- Ground contact on the underside of a host plug's tongue. It has to meet the host 0.5 mm before the signal contacts, whose flat faces begin at y = -3.26.
- Datum: stop face y = 0, with the tongue towards negative y; board top z = 0.
- The host's spring presses upwards on a face at z = 0.935, about 0.4 wide.
- The housing's groove opens at y = 1.5 and is 0.44 wide. It narrows to 0.24 and ends at y = -4.3. A tunnel 0.24 x 0.21, centred on z = 1.27, continues to the tongue's tip at y = -4.7.
- Pad on the board: y = 2.4 to 3.45. Another row's feet begin at y = 4.2.
- Pitch 0.8; drag about 0.9 N in both directions.
- Fitted from behind, and held firmly until soldered.
- Yearly need: 260,000.

Meeting first is a matter of length: the flat face begins at y = -3.76, which is 0.5 ahead of the signal contacts.

Copper strip 0.2 thick is enough, since the part doesn't have to spring. It is stamped, formed and plated on the reel. The face narrows to 0.2 at its front end, where the strip steps 0.23 up into the tongue. This nose ends at y = -4.55, inside the tunnel, where the host's spring can't hook it.

Rearwards, two sloped spurs 0.52 across bite 0.04 a side into the groove. A 0.55 shoulder bears on the housing's rear face at y = 1.5 and sets how far the blade goes in.

The tail is only 0.3 wide and drops steeply just behind the housing, from z = 1.035 to the board. Its foot ends at y = 3.45, clear of the next row's feet.

The part in OpenSCAD (millimetres):

```openscad
// Long under blade.

$fn = 96;

BLADE_T = 0.2;
BLADE_R = 0.3;
PLAY = 0.1;
CARD_Z = 3.05;  // only sets SOCKET_H, how far up and down the outline cuts
SOCKET_H = 2 * CARD_Z;
TONGUE_Z = 1.55;
UNDER_BAR_D = 1.5;
TONGUE_T = 1.23;
WIDE_PITCH = 1.27;
LONG_L = 4.3;
FINE = [0.4, 0.3, 0.55, 0.2];  // widths of paddle, neck, shoulder and nose
NECK_L = 1;
FLARE_L = 0.5;
SHOULDER_L = 0.45;
// the blade's nose steps up into the tongue and slides in above a lip
DIP = 0.23;
DIP_L = 0.35;
NOSE_L = 0.25;
// two spurs hold it in the bar
GROOVE_PLAY = 0.02;
SPUR_BITE = 0.04;
SPUR_L = 0.45;
UNDER_TAIL = [2.3, 2.4, 3.45];  // knee, heel, toe
UNDER_BLADE_Z = TONGUE_Z - (TONGUE_T - BLADE_T) / 2;

function reversed(points) = [for (i = [len(points) - 1 : -1 : 0]) points[i]];

// A closed outline from its right half.
function symmetric(half) = concat(half, [for (p = reversed(half)) [-p.x, p.y]]);

// Middle line, in y and z, of a strip that drops from a height to its solder foot.
function tail(z, thickness, foot) =
    [[foot[0], z], [foot[1], thickness / 2], [foot[2], thickness / 2]];

function heading(a, b) = atan2(b.y - a.y, b.x - a.x);
function left(angle) = [-sin(angle), cos(angle)];

// Arc around the corner b, at a distance to the left of the middle line.
function bend(a, b, c, side, radius) =
    let (
        start = heading(a, b),
        turn = heading(b, c) - start,
        reach = radius * tan(abs(turn) / 2),
        r = sign(turn) * radius,
        centre = b - reach * [cos(start), sin(start)] + r * left(start),
        steps = ceil($fn * abs(turn) / 360)
    )
    [for (i = [0 : steps]) centre + (side - r) * left(start + turn * i / steps)];

// One face of the strip, at a distance to the left of its middle line.
function face(path, side, radius) =
    let (n = len(path))
    [
        path[0] + side * left(heading(path[0], path[1])),
        for (i = [1 : n - 2]) each bend(path[i - 1], path[i], path[i + 1], side, radius),
        path[n - 1] + side * left(heading(path[n - 2], path[n - 1]))
    ];

// A contact from half its outline, in x and y, and its middle line, in y and z.
module formed_strip(half, path, thickness, radius) {
    intersection() {
        // out along one face of the strip, back along the other
        rotate([90, 0, 90])
            linear_extrude(height = 2 * WIDE_PITCH, center = true)
                polygon(concat(
                    face(path, thickness / 2, radius),
                    reversed(face(path, -thickness / 2, radius))
                ));
        linear_extrude(height = 2 * SOCKET_H, center = true)
            polygon(symmetric(half));
    }
}

// A blade with its outline from toe to nose, and its middle line: nose, dip, paddle and tail.
module blade(length, widths, z, rear, foot) {
    paddle = widths[0] / 2;
    neck = widths[1] / 2;
    shoulder = widths[2] / 2;
    nose = widths[3] / 2;
    spur = UNDER_BAR_D - SPUR_L;
    dip = PLAY - length;
    end = -length - NOSE_L;

    half = [
        [neck, foot[2]],
        [neck, rear + SHOULDER_L],
        [shoulder, rear + SHOULDER_L],
        [shoulder, rear],
        [paddle, rear],
        [paddle, spur],
        [paddle + GROOVE_PLAY + SPUR_BITE, spur],
        [paddle, spur - SPUR_L],
        [neck, spur - SPUR_L],
        [neck, -NECK_L],
        [paddle, -NECK_L - FLARE_L],
        [paddle, dip + 2 * DIP_L],
        [nose, dip + DIP_L],
        [nose, end]
    ];
    path = concat(
        [[end, z + DIP], [dip, z + DIP], [dip + DIP_L, z]],
        tail(z, BLADE_T, foot)
    );

    formed_strip(half, path, BLADE_T, BLADE_R);
}

blade(LONG_L, FINE, UNDER_BLADE_Z, UNDER_BAR_D, UNDER_TAIL);
```
